- Gives the heat of a small refrigeration plant, about 800 W, to room air at up to 40 °C.
- Sixteen copper tubes run through it in two upright rows of eight, 25 mm apart both ways. They are 7.94 mm outside when threaded in and are then expanded to 8.24 mm.
- End plates stand 156 mm apart, square to the tubes.
- Datum: centre of the tube pattern. A front frame lies 32.8 mm ahead and a fan plate 45 mm behind; a fan pulls air from front to rear.
- Height is limited to 201 mm by the fan plate's folded roof and floor.
- Dust is vacuumed off the front every month.
- One set per machine, 3,000 sets a year.

Air carries heat away poorly, so the tubes need a lot of added surface. The stack has 78 aluminium fins, each 50 x 200 x 0.15 mm. Both faces together, less the holes, give 78 x 2 x 9,090 mm² = 1.4 m², or about 570 W/m² at full load. The temperature rise is to be tested.

The fins are stamped from strip, and each hole gets a drawn collar. The collars space the fins 2 mm apart without separate parts and give the tube a band to grip. The 1.85 mm air gaps are open to a vacuum brush from the front.

The holes are 8.2 mm. A 7.94 mm tube slides in with 0.13 mm all round, and expansion to 8.24 mm then makes a 0.04 mm interference.

As drawn, the stack is 154.2 mm long and leaves about 1 mm at each end plate, but its last fin has no collars. Stamped like the others, that fin brings the stack to 78 x 2 = 156 mm, the whole space between the end plates. One fin must be left out before the stack is made: 77 fins with their collars are 154 mm long, leave 1 mm at each end and still have 1.4 m². The model still has 78 fins.

The model, in FreeCAD:

```python
"""Fin stack.

X points to the rear, Y up and Z along the tubes. The origin is on the centre
line of the tube pattern, at the outer face of the first fin.
"""

import FreeCAD as App
import Part
from FreeCAD import Vector

FINS, FIN_T, FIN_PITCH, FIN_HOLE, ROWS, ROW_PITCH = 78, 0.15, 2, 8.2, 8, 25
CONDENSER_H = ROWS * ROW_PITCH

length = (FINS - 1) * FIN_PITCH + FIN_T
fins = [
    Part.makeBox(2 * ROW_PITCH, CONDENSER_H, FIN_T,
                 Vector(-ROW_PITCH, -CONDENSER_H / 2, k * FIN_PITCH))
    for k in range(FINS)
]
centres = [
    Vector((i - 0.5) * ROW_PITCH, (j - (ROWS - 1) / 2) * ROW_PITCH, 0)
    for i in range(2)
    for j in range(ROWS)
]
collars = [Part.makeCylinder(FIN_HOLE / 2 + FIN_T, length, c) for c in centres]
holes = [Part.makeCylinder(FIN_HOLE / 2, length, c) for c in centres]

stack = fins[0].multiFuse(fins[1:] + collars).removeSplitter()
stack = stack.cut(holes).removeSplitter()

result = stack
Part.show(result)
```
